Pedestal of a floor-mounted robot arm in a weld shop; 10,000 a year. Datum: swing axis at floor level, x forward, y left, z up, in mm.

- Floor: eight M20 at x ±205 and ±322, y ±272.
- Swing reducer at z 210: 460 flange, 400 spigot 13 deep, 24 M12 on a 436 circle.
- Cable pipe on the axis: 80 diameter down to z 165, flange seated at z 188, four M6 on 104.
- Connector panel, 490 × 180, upright at x −405, centre z 108; six M6 at y 0 and ±233, 80 above and below centre. Its parts reach 57 inward.
- Stop lever on a 20 pin along x, at x 263, z 80. It needs a 31 wide slot, leans 21° each way and rests on pads 60 off its centreline. Its tip takes 47 kN.
- Loads: 25 kN m tipping toward any side in a hard stop, 12,250 N m about the axis.
- Hand access from the right for cables and grease.
- Side cover over that access, 216 × 140, upright at y −302, centre x 27, z 104; four M6, 98 to either side of centre and 60 above and below.
- Harness clamp's bracket inside, on a face at x −205 that looks rearward: two M6 at y ±22, z 136.
- Zero plate for the swing axis, seated at z 182: two M6 at x ±13, y −270.
- Four M16 eyebolts in the foot at x ±268, y ±276.
- Reducer's grease outlet, M12 × 1.5, from below at x 27, y −130.

The tipping moment has to run from a 436 mm screw ring to a wider floor pattern, so the body is a cone on a flat foot. Ductile iron, sand-cast round a core, gives the cone, cable tunnel and stop block in one piece.

The cone's wall is about 15 mm. As a closed ring of 240 mm radius it would see 25 kN m / (π × 0.24² × 0.015) = 9 MPa. The openings raise that, but leave ample strength. The 36 mm foot is spot-faced under each M20, where a corner screw pulls up to 18 kN.

A 20 mm roof under the reducer carries the pipe's seat, with an O-ring recess round the pipe. The stop lever's slot has about 30 mm of iron before and behind it, which holds both ends of the pin. The slot's sloping ends meet the pads squarely at 21°.

The rear is open for the panel, and a 174 × 98 mm window on the right admits a hand. The reducer face and pilot are machined.

CAD program (CadQuery, mm):

```python
"""Base."""

import math
import cadquery as cq

STOCK = 3  # on cast faces that are machined
DRAFT = 1.5
LEAD_IN = 0.8
EDGE_BREAK = 0.5  # round the machined faces that a hand meets
SHEET = 3.04
O_GROOVE = (3.4, 2)
PITCH = {3: 0.5, 4: 0.7, 5: 0.8, 6: 1, 8: 1.25, 10: 1.5, 12: 1.75, 16: 2, 24: 3}
GREASE_PITCH = {10: 1, 12: 1.5, 22: 1.5}  # DIN 906 plugs and DIN 71412 nipples
DOWELS = {6: 16, 8: 16, 10: 24, 12: 32, 20: 70}  # ISO 8734, by diameter: length
STOP_T = 18


def spaced(count, first=0.0):
    return [first + 360 * k / count for k in range(count)]


SWING_SPIGOT, SWING_CASE_SCREW, SWING_CASE_CIRCLE, SWING_CASE_ANGLES = 400, 12, 436, spaced(24, 7.5)
FOOT_X, FOOT_Y, FOOT_T = 355, 305, 36
BASE_TOP, BASE_FLOOR, BASE_ROOF = 210, 188, 165
PANEL_X = -405
PANEL_Z = 108
HATCH_X, HATCH_W, HATCH_H, HATCH_Z, HATCH_TOP = 27, 216, 140, 104, 182
ANCHORS = [(sx * x, sy * 272) for x in (205, 322) for sx in (1, -1) for sy in (1, -1)]  # for M20
PIPE_D = 80
DOG_X = 263
DOG_Z = 80
DOG_TILT = 21
DOG_PIN = 20
DOG_FLANK = 42
DOG_BUSH_L = 30
DOG_PLUG, DOG_PIN_SUNK = 22, 12  # the pin lies between a plug and its hole's floor, and is driven out from behind
DOG_SLOT, DOG_BLOCK = DOG_BUSH_L + 1, (216, 305, 135, 200)  # the block's rear, front, half width and top
X, Y, Z = cq.Vector(1, 0, 0), cq.Vector(0, 1, 0), cq.Vector(0, 0, 1)
ORIGIN = cq.Location()


class Bore:
    def __init__(self, name, at, d, top, floor, fit=False):
        self.name, self.at, self.d, self.top, self.floor, self.fit = name, at, d, top, floor, fit


class Holes:
    def __init__(self, at, points, d, depth, kind="tapped", fine=None):
        self.at, self.points, self.d, self.depth, self.kind, self.fine = at, points, d, depth, kind, fine


def seat(at, out, across=X):
    """A place whose z axis points along out."""
    return cq.Location(cq.Plane(at, across, out))


def up(z):
    return cq.Location((0, 0, z))


def polar(radius, angle):
    return radius * math.cos(math.radians(angle)), radius * math.sin(math.radians(angle))


def ring(circle, angles):
    return [polar(circle / 2, a) for a in angles]


def oblong(a0, a1, b0, b1, *radius):
    return [(a0, b0, *radius), (a1, b0, *radius), (a1, b1, *radius), (a0, b1, *radius)]


def centred(width, height, *radius, at=(0, 0)):
    return oblong(at[0] - width / 2, at[0] + width / 2, at[1] - height / 2, at[1] + height / 2, *radius)


def outline(points):
    """A sketch through points (a, b) or (a, b, corner radius)."""
    corners = [p[:2] for p in points]
    sketch = cq.Sketch().polygon(corners + corners[:1])
    for a, b, radius in (p for p in points if len(p) == 3):
        sketch = sketch.reset().vertices(cq.selectors.NearestToPointSelector((a, b, 0))).fillet(radius)
    return sketch.reset()


def placed(body, at):
    return cq.Workplane(obj=body.val().moved(at))


def spun(points, at=ORIGIN):
    """A body of revolution through points (r, z) about the z axis of at."""
    return placed(cq.Workplane("XZ").placeSketch(outline(points)).revolve(360, (0, 0, 0), (0, 1, 0)), at)


def rod(d, z0, z1, at=ORIGIN):
    return placed(cq.Workplane("XY", origin=(0, 0, z0)).circle(d / 2).extrude(z1 - z0), at)


def slab(axis, points, start, end, draft=0.0, edge=0.0):
    """An outline across the axis, drawn in the other two coordinates at start and extruded to end; its far edge rounded."""
    plane, origin, length = {
        "X": ("YZ", (start, 0, 0), end - start),
        "Y": ("XZ", (0, start, 0), start - end),
        "Z": ("XY", (0, 0, start), end - start),
    }[axis]
    body = cq.Workplane(plane, origin=origin).placeSketch(outline(points)).extrude(length, taper=draft)
    if edge:
        body = body.faces((">" if end > start else "<") + axis).edges().fillet(edge)
    return body


def boss(d, height, at, edge=3):
    """A round cast boss whose top lies on z = 0 of at."""
    return spun([(0, 0), (d / 2, 0, edge), (d / 2 + height * 0.05, -height), (0, -height)], at)


def blend(body, shape, radius):
    """Adds the shape to the body, with a fillet where they meet."""
    old = cq.Compound.makeCompound(body.edges().vals() + shape.edges().vals())

    def is_new(edge):
        return old.distance(cq.Vertex.makeVertex(*edge.positionAt(0.4).toTuple())) > 0.01

    return body.union(shape).edges().filter(is_new).fillet(radius)


def cut(body, *shapes):
    return cq.Workplane(obj=body.val().cut(*[s.val() for s in shapes]).clean())


def faced(name, at, d, z=0.0):
    return Bore(name, at, d, z + STOCK + 1, z)


def ring_recess(at, d):
    """For an O-ring round a spigot, at the mouth of its bore."""
    return Bore("O-ring recess", at, d + 2 * O_GROOVE[0], 0, -O_GROOVE[1])


def bore(body, bores):
    body = cut(body, *[rod(b.d, b.floor, b.top, b.at) for b in bores if not b.fit])
    return cut(body, *[spun([(0, b.floor), (b.d / 2, b.floor), (b.d / 2, b.top - LEAD_IN), (b.d / 2 + LEAD_IN, b.top), (0, b.top)], b.at) for b in bores if b.fit])


def rim(body, side):
    """The outer edges of the body's last face on that side."""
    return body.faces(side).val().outerWire().Edges()


def grease_ports(at, points, d, depth):
    return Holes(at, points, d, depth, fine=GREASE_PITCH[d])


def drilled(holes):
    """The drill's diameter and depth under a thread, a reamed seat or a plain hole."""
    if holes.kind == "tapped":
        pitch = holes.fine or PITCH[holes.d]
        return round(holes.d - pitch + 0.01, 1), holes.depth + 2 * pitch
    return (round(holes.d) - 0.2 if holes.d < 13 else holes.d - 0.5, holes.depth) if holes.kind == "reamed" else (holes.d, holes.depth)


def drill(body, *patterns):
    tools = []
    for holes in patterns:
        d, depth = drilled(holes)
        step = [(d / 2, -holes.depth), (d / 2, -depth)] if depth > holes.depth else [(d / 2, -depth)] * (d < holes.d)
        tool = spun([(0, 0.5), (holes.d / 2, 0.5), (holes.d / 2, -holes.depth), *step, (0, -depth - 0.3 * d)])
        tools += [placed(tool, holes.at * cq.Location((x, y, 0))) for x, y in holes.points]
    return cut(body, *tools)


SWING_AT = up(BASE_TOP)
DOG_AT = seat((DOG_X, 0, DOG_Z), X, Z)
DOG_MOUTH_X = DOG_BLOCK[1] + 5
DOG_MOUTH = seat((DOG_MOUTH_X, 0, DOG_Z), X, Z)
PANEL_AT = seat((PANEL_X, 0, PANEL_Z), -X, -Y)
HATCH_AT = seat((HATCH_X, SHEET - FOOT_Y, HATCH_Z), -Y)
ZERO_PLATE_AT = cq.Location((0, -246, HATCH_TOP))
CLAMP_POST = (-205, -170, 112)  # rear, front and underside of the post under the base's roof
BRACKET_AT = seat((CLAMP_POST[0], 0, CLAMP_POST[2] - 8), -X, -Y)
BRACKET_SCREWS = [(-22, 32), (22, 32)]
BOX_PAD = (-374, -262, 92)
BOX_PAD_AT = seat(BOX_PAD, -Y)
BASE_BORES = [
    faced("reducer face", SWING_AT, 480),
    Bore("reducer pilot", SWING_AT, SWING_SPIGOT, 0, -15, True),
    faced("pipe face", up(BASE_FLOOR), 140),
    ring_recess(up(BASE_FLOOR), PIPE_D),
    Bore("pipe seat", up(BASE_FLOOR), PIPE_D, -O_GROOVE[1], BASE_ROOF - BASE_FLOOR - 1, True),
    *[Bore("anchor spot face", cq.Location((x, y, FOOT_T)), 42, 1, -1.5) for x, y in ANCHORS],
]
BASE_HOLES = {
    "tooling": Holes(up(FOOT_T), [(330, 120), (330, -120), (-165, 285), (-165, -285)], 8, FOOT_T + STOCK, "plain"),
    "anchors": Holes(up(FOOT_T), ANCHORS, 24, FOOT_T + STOCK, "plain"),
    "eyebolts": Holes(up(FOOT_T), centred(536, 552), 16, FOOT_T + 4),
    "reducer": Holes(SWING_AT, ring(SWING_CASE_CIRCLE, SWING_CASE_ANGLES), SWING_CASE_SCREW, 26),
    "pipe": Holes(up(BASE_FLOOR), ring(104, spaced(4, 45)), 6, 12),
    "drain": grease_ports(seat((0, 0, BASE_ROOF), -Z), [(HATCH_X, 130)], 12, 26),  # the swing reducer's grease outlet, behind the side cover
    "panel": Holes(PANEL_AT, [(x, y) for x in (-233, 0, 233) for y in (-80, 80)], 6, 12),
    "hatch": Holes(HATCH_AT, centred(HATCH_W - 20, HATCH_H - 20), 6, 12),
    "zero plate": Holes(ZERO_PLATE_AT, [(-13, -24), (13, -24)], 6, 11),
    "bracket": Holes(BRACKET_AT, BRACKET_SCREWS, 6, 12),
    "box pad": Holes(BOX_PAD_AT, [(0, -28), (0, 34)], 10, 16),
    "dog punch": Holes(DOG_MOUTH, [(0, 0)], 8, DOG_MOUTH_X - DOG_BLOCK[0] + 2, "plain"),
    "dog": Holes(DOG_MOUTH, [(0, 0)], DOG_PIN, DOG_PIN_SUNK + DOWELS[DOG_PIN] - 0.5, "reamed"),
    "dog plug": grease_ports(DOG_MOUTH, [(0, 0)], DOG_PLUG, DOG_PIN_SUNK + 2.5),
}


def base_skin():
    half_turn = cq.Location((0, 0, 0), (0, 0, 1), 180)
    base = spun([(0, 20), (292, 20), (237, 180, 30), (234, BASE_TOP + STOCK), (0, BASE_TOP + STOCK)], half_turn)
    tunnel = [(-430, -258), (-348, -258, 16), (-348, -228, 8), (-100, -188), (-100, 188), (-348, 228, 8), (-348, 258, 16), (-430, 258)]
    base = blend(base, slab("Z", tunnel, 20, 203, DRAFT, 8), 6)
    base = blend(base, slab("Z", oblong(HATCH_X - 118, HATCH_X + 118, -330, -120), 20, HATCH_TOP, DRAFT, 6), 6)
    _, front, half, top = DOG_BLOCK
    base = base.union(slab("Z", oblong(150, front + 5, -half - 5, half + 5, 14), 20, top, DRAFT, 6))
    base = base.union(slab("Z", centred(30, 20, 4, at=(BOX_PAD[0], BOX_PAD[1] + 9)), 20, 158, 1, 3))
    foot = [(-430, -268), (-FOOT_X, -268, 10), (-FOOT_X, -FOOT_Y, 20), (FOOT_X, -FOOT_Y, 20), (FOOT_X, FOOT_Y, 20), (-FOOT_X, FOOT_Y, 20), (-FOOT_X, 268, 10), (-430, 268)]
    base = base.union(slab("Z", foot, -STOCK, FOOT_T, DRAFT, 4))
    # The cone's blend on the foot, a gusset each side of the hatch, and the pads for the rating plates
    base = base.union(spun([(277, FOOT_T - 6), (299, FOOT_T - 6), (299, FOOT_T - 0.5), (286, FOOT_T - 0.5, 16), (277, FOOT_T + 25)], half_turn))
    for s in (-1, 1):
        base = base.union(slab("X", [(-215, 30), (-292, 30), (-292, 44), (-215, 176)], HATCH_X + s * 110, HATCH_X + s * 131, edge=5))
    for s in (-1, 1):
        base = base.union(slab("Z", centred(64, 104, 5, at=(-300, s * 115)), 200, 205, 10))
    base = cut(base, slab("X", centred(800, 800), PANEL_X, PANEL_X - 50))
    base = cut(base, slab("Y", centred(250, 500, at=(HATCH_X, 0)), SHEET - FOOT_Y, -400))
    base = cut(base, *[boss(24, 10, cq.Location((x, y, 6))) for x, y in BASE_HOLES["tooling"].points])
    return cut(base, spun([(0, BASE_FLOOR + STOCK), (66, BASE_FLOOR + STOCK), (68, BASE_FLOOR - 3), (196, BASE_FLOOR - 3, 6), (197.5, 220), (0, 220)]))


def dog_slot():
    """Its sloping ends take the dog's pads."""
    tilt = cq.Location((0, 0, 0), (0, 0, 1), DOG_TILT)
    (x0, y0), (x1, y1) = [(tilt * cq.Location((x, DOG_FLANK + STOP_T, 0))).toTuple()[0][:2] for x in (-24, 175)]
    return placed(slab("Z", [(x0, y0, 12), (x1, y1), (x1, -y1), (x0, -y0, 12)], -DOG_SLOT / 2, DOG_SLOT / 2), DOG_AT)


def base_room():
    room = (
        spun([(0, -30), (276, -30), (274, 26), (226, BASE_ROOF, 20), (0, BASE_ROOF)])
        .union(slab("Z", [(-385, -212, 20), (-100, -170), (-100, 170), (-385, 212, 20)], -30, BASE_ROOF - 1, DRAFT, 10))
        .union(slab("X", centred(424, 138, 14, at=(0, PANEL_Z)), -440, -362))
        .union(slab("X", oblong(-180, 180, 60, 184, 14), -380, -255))
        .union(slab("Y", centred(HATCH_W - 42, HATCH_H - 42, 14, at=(HATCH_X, HATCH_Z)), -340, -150))
        .union(rod(PIPE_D - 2 * STOCK, 100, 200))
    )
    room = cut(room, slab("Z", oblong(*CLAMP_POST[:2], -36, 36, 4), 190, CLAMP_POST[2]))
    return cut(room, slab("X", [(-66, 22, 12), (66, 22, 12), (128, 180), (-128, 180)], DOG_BLOCK[0], DOG_BLOCK[1]))


base = cut(base_skin(), base_room(), dog_slot())
base = cut(base, slab("Z", centred(1000, 1000), 0, -50))
base = bore(base, BASE_BORES)
base = base.newObject(rim(base, "<Z")).chamfer(EDGE_BREAK)
r = rim(base, ">Z")[0].radius()
base = cut(base, spun([(r - EDGE_BREAK - 0.2, 0.2), (r + 0.2, -EDGE_BREAK - 0.2), (r + 0.2, 0.2)], SWING_AT))
base = drill(base, *BASE_HOLES.values())

result = base
```
